The elbow of a painting robot has a service opening at its rear, through which motor leads are reached; this part closes it against paint mist, water jets and knocks. The housing's flat rim is the datum face, with coordinates (across, up) in mm; across counts to the left as one looks at the rim from outside. Its outline is a taut band round six circles, given with their radii: (−90, −37) 35, (0, −45) 35, (62, −38) 35, (52, 88) 45, (0, 94) 45 and (−80, 88) 45. The rim is 19 mm wide and carries a 1 mm rubber gasket. M5 threads, for screws 16 mm long, stand at (−115, 38), (−45, −66), (40, −65), (87, 25), (35, 125) and (−45, 126). Nothing inside reaches past the rim. 300 covers are needed a year.

The outline is about 222 × 219 mm with large round corners, which suits a casting better than folded sheet. At 300 a year the cover is sand-cast in A356 over one core, then faced, drilled and painted.

It is a dome 50 mm high with walls of about 5 mm. They roll inward toward a flat crown, so the pattern draws and a knock glances off.

The screws are short, so their heads must sit near the joint, not on the crown. Each lies in a notch 12.4 mm wide at the screw, milled down from outside and open to the rim. The head bears on 7 mm of metal. Behind each notch an inner pillar, 22 mm across at the joint, keeps nearly 5 mm of wall, and about 3.3 mm at the notch's flanks, where the pillar meets the outer wall, so the notch doesn't break into the dry side. The joint face is milled flat for the gasket.

CAD program (CadQuery, mm):

```python
"""Elbow rear cover.

The housing's rim is the plane x = -132, with y across and z up. The joint face lies a gasket further out, at x = -133, and the crown points to -x.
"""

import math
import cadquery as cq

STOCK = 3
GASKET = 1  # drawn as cut; the screws squeeze it by a tenth to a fifth
CLEARANCE, COUNTERBORE = 5.5, 10  # M5
COVER_WALL = 5
REAR_OUT = 132
REAR_HIGH = 50
REAR_DRAW = 30  # how far its walls would roll in over a full quarter turn; they stop at 72 degrees, about three quarters of the way in
REAR_ROLL = 1.1  # at top and bottom they roll in by so many times as much again
PILLAR = 22
GRIP = 8
REAR_CIRCLES = [(-90, -37, 35), (0, -45, 35), (62, -38, 35), (52, 88, 45), (0, 94, 45), (-80, 88, 45)]
REAR_SPOTS = [(-115, 38), (-45, -66), (40, -65), (87, 25), (35, 125), (-45, 126)]
JOINT_X = -REAR_OUT - GASKET
SEAT_X = -REAR_OUT - GRIP


def polar(radius, angle, about=(0, 0)):
    return about[0] + radius * math.cos(math.radians(angle)), about[1] + radius * math.sin(math.radians(angle))


def hull(circles):
    """The corners of a taut band round circles (u, v, radius), which are listed anticlockwise."""
    normals = [math.degrees(math.atan2(b[1] - a[1], b[0] - a[0]) - math.acos((a[2] - b[2]) / math.dist(a[:2], b[:2])))
               for a, b in zip(circles, circles[1:] + circles[:1])]
    corners = []
    for k, (u, v, radius) in enumerate(circles):
        sweep = (normals[k] - normals[k - 1]) % 360
        parts = math.ceil(sweep / 130)
        reach = radius / math.cos(math.radians(sweep / parts / 2))
        corners += [(*polar(reach, normals[k - 1] + sweep * (i + 0.5) / parts, (u, v)), radius) for i in range(parts)]
    return corners


def inset(circles, by):
    """The corners of the band, moved inward all round."""
    return hull([(u, v, radius - by) for u, v, radius in circles])


def sketch(x, corners):
    """A wire in the plane at x, through rounded corners (y, z, radius). It runs anticlockwise as seen from the crown."""
    corners = corners[::-1]
    points = [cq.Vector(x, y, z) for y, z, _ in corners]
    bends = []
    for k, point in enumerate(points):
        radius = corners[k][2]
        come = (point - points[k - 1]).normalized()
        go = (points[(k + 1) % len(points)] - point).normalized()
        half = come.getAngle(go) / 2
        reach = radius * math.tan(half)
        crown = (go - come).normalized() * (radius / math.cos(half) - radius)
        bends.append((point - come * reach, point + crown, point + go * reach))
    edges = []
    for before, (start, middle, end) in zip(bends[-1:] + bends, bends):
        if (start - before[2]).Length > 1e-5:
            edges.append(cq.Edge.makeLine(before[2], start))
        edges.append(cq.Edge.makeThreePointArc(start, middle, end))
    return cq.Wire.assembleEdges(edges)


def dome(wall):
    """Drafted walls that roll over into a flat top; with a wall, the room under them."""
    high, draw = REAR_HIGH - wall, REAR_DRAW - wall / 2
    levels = [v for _, v, _ in inset(REAR_CIRCLES, 1.1 * wall)]
    low, top = min(levels), max(levels)
    angles = [math.radians(angle) for angle in (18, 36, 54, 72)]
    rows = [(-STOCK, -0.2)] + [(high * math.sin(a) / math.sin(angles[-1]), 0.04 * high * math.sin(a) + draw * (1 - math.cos(a))) for a in angles]
    wires = []
    for level, less in rows:
        corners = inset(REAR_CIRCLES, 1.1 * wall + less)
        wires.append(sketch(JOINT_X - level, [(u, v - REAR_ROLL * less * (2 * v - low - top) / (top - low), r) for u, v, r in corners]))
    return cq.Workplane(obj=cq.Solid.makeLoft(wires))


def mouth(spot):
    """The point of the rim that is nearest to a screw."""
    corners, feet = hull(REAR_CIRCLES), []
    for a, b in zip(corners, corners[1:] + corners[:1]):
        du, dv = b[0] - a[0], b[1] - a[1]
        t = ((spot[0] - a[0]) * du + (spot[1] - a[1]) * dv) / (du * du + dv * dv)
        feet.append((a[0] + t * du, a[1] + t * dv))
    return min(feet, key=lambda foot: math.dist(foot, spot))


# hollow from its joint face, with a pillar inside at each screw
pillars = (
    cq.Workplane("YZ", origin=(JOINT_X - REAR_HIGH, 0, 0))
    .pushPoints(REAR_SPOTS)
    .circle((PILLAR + 0.07 * REAR_HIGH) / 2)
    .extrude(REAR_HIGH + STOCK + 2, taper=2)
)
cover = dome(0).cut(dome(COVER_WALL).cut(pillars))

# joint face
cover = cover.cut(cq.Workplane("YZ", origin=(JOINT_X, 0, 0)).rect(400, 400).extrude(STOCK + 3))

# a notch outside at each screw
radius = COUNTERBORE / 2 + 1.2
for spot in REAR_SPOTS:
    notch = sketch(SEAT_X, hull([(*spot, radius), (*mouth(spot), radius + 2)]))
    cover = cover.cut(
        cq.Workplane("YZ", origin=(SEAT_X, 0, 0)).add(notch).toPending().extrude(-(REAR_HIGH + 2 - GRIP))
    )

# clearance holes
cover = cover.cut(
    cq.Workplane("YZ", origin=(SEAT_X, 0, 0)).pushPoints(REAR_SPOTS).circle(CLEARANCE / 2).extrude(GRIP + 0.5)
)

result = cover
```
